Two keys side by side on the top of a floor robot, each working its own switch and lit from below.

- Datum: centre of the key opening, at the top surface; heights are downward.
- The opening is 43.6 x 21.6 mm with round ends, in a panel 2.7 mm thick.
- Under it is a pan, its floor at 6.1 mm, reaching 24 mm to either side and 23 mm rearward. The panel covers the rear part.
- Two 2.3 mm holes in the pan's floor lie 18 mm to either side, 21 mm rearward.
- The switches are 10.8 mm to either side, tops at 13.4 mm. They trip after 0.25 mm. Slots 6 mm wide in the pan lead down to them, then slots 5 mm wide in the board's shield, which lies from 11.2 to 12.7 mm.
- Lamps sit 5.2 mm ahead of the switches.
- Finger presses only, indoors. Neither key may work the other's switch.
- One per robot, 300,000 a year.

One polycarbonate moulding makes both keys, so there are no separate hinges or return springs. It lets lamp light through the 1.5 mm thick key tops.

A 1 mm gap splits the 43 x 21 mm outline into two keys. Each hangs on its own arm, 5 mm wide and 0.9 mm thick, from a common bar at the rear. The bar is 3.4 mm high, exactly the space between pan and panel, so it is trapped without screws. Two 2 mm pegs locate it.

A 3.2 mm plunger under each key ends 0.4 mm above its switch, so tolerances don't hold the switch down. Gap and switch travel make 0.65 mm at 19.2 mm from the bar, which is 2 degrees. The arm's free 8.8 mm takes that up with a strain of about 0.3 % at the bar, and adds only some 0.2 N to the switch's own force.

The part in FreeCAD (millimetres):

```python
"""Button. Two keys on thin arms, with plungers down to the switches on the board.

The origin is the robot's centre at floor level, with z up, the front toward -y and the left toward +x.
The brief's datum, the centre of the key opening at the top surface, is at (0, -102, 80).
"""

import math

import FreeCAD as App
import Part
from FreeCAD import Vector

THIN = 2
DRAFT, FINE = 1.0, 0.6
TOP_Z = 80
ROOF_TOP = 77.3
BUTTON_Y, BUTTON_SIZE, BUTTON_X = -102, (43, 21), 10.8
BUTTON_PAN_Z, BUTTON_ARM_Z, BUTTON_BAR_Y = 73.9, 75.8, BUTTON_Y + 21
SWITCH_H = 5
KEY_GAP = 0.4
BOARD_Z, BOARD_T = 60, 1.6


def narrowing(height, taper):
    return height * math.tan(math.radians(taper))


def block(x0, x1, y, width, z0, z1, drafted_end=True):
    """A block from z0 to z1, centred on y; it narrows toward z1 by the draft.

    The end at x1 stays upright if drafted_end is False.
    """
    height = abs(z1 - z0)
    d = narrowing(height, DRAFT)
    half = width / 2
    # The wedge narrows along its own y, which is then turned up or down
    wedge = Part.makeWedge(x0, 0, -half, -half + d, x0 + d,
                           x1, height, half, half - d, x1 - d if drafted_end else x1)
    turn = App.Rotation(Vector(1, 0, 0), 90 if z1 > z0 else -90)
    wedge.Placement = App.Placement(Vector(0, y, z0), turn)
    return wedge


def left_key(inset, z0, z1):
    """The left half of the slot, drawn in by the inset, with drafted sides."""
    length, width = BUTTON_SIZE
    r = width / 2 - inset
    centre = Vector((length - width) / 2, BUTTON_Y, z0)
    height = z1 - z0
    end = Part.makeCone(r, r - narrowing(height, DRAFT), height, centre, Vector(0, 0, 1), 180)
    end.rotate(centre, Vector(0, 0, 1), -90)
    straight = block(0.5 + inset, centre.x, BUTTON_Y, 2 * r, z0, z1, drafted_end=False)
    return straight.fuse(end).removeSplitter()


key = left_key(0, BUTTON_ARM_Z, TOP_Z).cut(left_key(1.4, BUTTON_ARM_Z, TOP_Z - 1.5))

plunger_h = TOP_Z - 1.5 - (BOARD_Z + BOARD_T + SWITCH_H + KEY_GAP)
plunger = Part.makeCone(3.2 / 2, 3.2 / 2 - narrowing(plunger_h, FINE), plunger_h,
                        Vector(BUTTON_X, BUTTON_Y, TOP_Z - 1.5), Vector(0, 0, -1))

arm = Part.makeBox(5, 11, 0.9, Vector(7 - 5 / 2, BUTTON_BAR_Y - 5.7 - 11 / 2, BUTTON_ARM_Z))

pin = Part.makeCylinder(2 / 2, THIN, Vector(18, BUTTON_BAR_Y, BUTTON_PAN_Z - THIN))

left = [key, plunger, arm, pin]
right = [shape.mirror(Vector(0, 0, 0), Vector(1, 0, 0)) for shape in left]

bar = [block(-22, 22, BUTTON_BAR_Y, 3.4, BUTTON_ARM_Z, end) for end in (BUTTON_PAN_Z, ROOF_TOP)]

result = bar[0].multiFuse(bar[1:] + left + right).removeSplitter()
Part.show(result)
```
